Please make the pull handle of a heavy battery module comfortable. The handle is a bent loop of smooth, zinc-plated 8 mm steel wire. The part goes on its lower bar, which is straight for 76 mm between two bends of 12 mm centreline radius. The loop's upper ends are open, 24 mm apart.

All positions are from the bar's axis: the hinge bracket's nearest face is 57.7 mm away, and a gloved hand needs at least 40 mm between grip and bracket. The user pulls with up to 250 N. At rest the loop hangs against a painted or galvanised panel and should not rattle. It must not spin or creep along the wire. Indoors, five years, 20,000 a year.

Soft EPDM rubber tube answers every point: it passes round the bends, deadens the knock against the panel and ages slowly.

The bore is 7 mm on 8 mm wire, to hold by friction, without glue. An extruded bore of this size varies by about ±0.4 mm, so even the widest tube keeps 8 − 7.4 = 0.6 mm of stretch. With a 7.8 mm bore, some tubes would come out at 8.2 mm, loose on the wire, and would spin and creep. To slide on, the tube is wetted with isopropyl alcohol, which dries off and leaves the grip tight. The length is 74 mm, 1 mm short of the bend at each end, so the ends do not gape.

The outside diameter is 19 mm, and about 19.4 mm once the wire has stretched the tube. Bare 8 mm wire would cut into the fingers; with 19.4 mm, 250 N over 74 mm of length is 250 / (19.4 × 74) = 0.17 MPa. A fatter tube would use up finger room: at 19.4 mm the fingers keep 57.7 − 9.7 = 48 mm.

A plain tube needs no mould. It is extruded by the metre and sawn to length.

CAD program (CadQuery, mm):

```python
"""Grip."""

import cadquery as cq

BAIL_D = 8
GRIP_D = 19
GRIP_BORE = BAIL_D - 1  # grips even when extruded 0.4 too wide
GRIP_L = 74

result = (
    cq.Workplane("XY")
    .circle(GRIP_D / 2)
    .circle(GRIP_BORE / 2)
    .extrude(GRIP_L / 2, both=True)
)
```
